Design the piece that clamps a rubber seal round a 6.5 mm lead on a servo motor's plastic rear cover. The cover's face slopes at 30 degrees to the motor's side; it is 23 mm wide and 18.7 mm long, and the lead comes out square to it, 10 mm from its front edge. The face is hollow: the seal rests on a rim about 2 mm wide and on a rib at each screw. Behind the face the cover falls away, again at 30 degrees to the motor's side. Two pilot holes for 2.2 mm tapping screws, 9.5 mm deep, lie 8 mm either side of the lead. They break through to the cover's inside, so a nylon sealing washer, 4.5 mm across and 0.5 mm thick, goes under each screw head. The seal is a pad 1.35 mm thick that should end at 1 mm, with 4 mm holes at the screws and a cone round the lead, 9.6 mm narrowing to 8.2 mm over 1.6 mm, which must be pressed inward. A pull on the lead reaches the piece through the seal from a ferrule 8.8 mm across. The joint has to reach IP65. Yearly quantity is 60,000.

The clamp must press evenly between two small screws, so I make it a stiff block 2.6 mm thick in PBT with 30% glass, injection moulded and parted at its underside.

Two collars, 4 mm across and 1 mm high, pass through the seal's holes and land on the cover. They fix the rubber at 1 mm whatever the screw torque. The 2.4 mm screw holes run down through them. The seal doesn't close these holes, so the nylon washers under the heads must keep the water out.

Round the lead, the underside has a conical recess from 9.3 to 7.9 mm, 0.3 mm smaller than the seal's cone, so drawing the block down closes the rubber on the jacket. Above it a 6.7 mm hole clears the lead by 0.1 mm a side and is far too small for the 8.8 mm ferrule, so a pull ends here.

The front face stands upright from the motor's side and the rear face continues the slope behind. The cheeks lean in by 8 degrees, which also frees the part from its mould.

The part in CadQuery (millimetres):

```python
"""Encoder outlet: the clamp for the lead's seal.

The origin is on the lead's axis at the block's underside, 1 mm above the cover's face; y runs up the slope and z points out of it.
"""

import math
import cadquery as cq

CLEAR = {2.2: 2.4, 3: 3.4, 4: 4.5}  # clearance holes
HUMP_W, HUMP_RIDGE, HUMP_SLOPE = 23, 16.2, 30
HUMP_FACE = HUMP_RIDGE / math.cos(math.radians(HUMP_SLOPE))
OUTLET_AT = 10
OUTLET_SCREWS = 16
OUTLET_T, OUTLET_LEAN, OUTLET_EDGE_R = 2.6, 8, 0.6
OUTLET_COLLAR_D = 4  # stops the seal's squeeze
SEAL_GAP = 1
SEAL_CONE = (9.6, 8.2)
SEAL_CONE_H = 1.6
SQUEEZE = 0.15
LEAD_D = 6.5


def tan(degrees):
    return math.tan(math.radians(degrees))


def outlet_block(low, high):
    """What lies between two heights over the cover's sloping face, the front of its hump: upright in front, flush with the rear slope behind."""
    ends = lambda z: (z * tan(HUMP_SLOPE) - OUTLET_AT, HUMP_FACE - OUTLET_AT - z * tan(HUMP_SLOPE))
    sections = []
    for z in (low, high):
        front, rear = ends(z)
        section = (
            cq.Sketch()
            .rect(HUMP_W - 0.2 - 2 * z * tan(OUTLET_LEAN), rear - front)
            .vertices()
            .fillet(2 * OUTLET_EDGE_R)
            .reset()
        )
        sections.append(section.moved(cq.Location(cq.Vector(0, (front + rear) / 2, z - low))))
    return cq.Workplane("XY").placeSketch(*sections).loft(ruled=True)


screws = [(-OUTLET_SCREWS / 2, 0), (OUTLET_SCREWS / 2, 0)]

outlet = outlet_block(SEAL_GAP, SEAL_GAP + OUTLET_T).faces(">Z").edges().fillet(OUTLET_EDGE_R)
outlet = outlet.cut(cq.Workplane("XY").circle(LEAD_D / 2 + 0.1).extrude(OUTLET_T))
# A cone that closes the seal on the lead
outlet = outlet.cut(
    cq.Workplane(obj=cq.Solid.makeCone(SEAL_CONE[0] / 2 - SQUEEZE, SEAL_CONE[1] / 2 - SQUEEZE, SEAL_CONE_H))
)
outlet = outlet.union(
    cq.Workplane("XY", origin=(0, 0, -SEAL_GAP)).pushPoints(screws).circle(OUTLET_COLLAR_D / 2).extrude(SEAL_GAP)
)
outlet = outlet.cut(
    cq.Workplane("XY", origin=(0, 0, -SEAL_GAP))
    .pushPoints(screws)
    .circle(CLEAR[2.2] / 2)
    .extrude(SEAL_GAP + OUTLET_T)
)

result = outlet
```
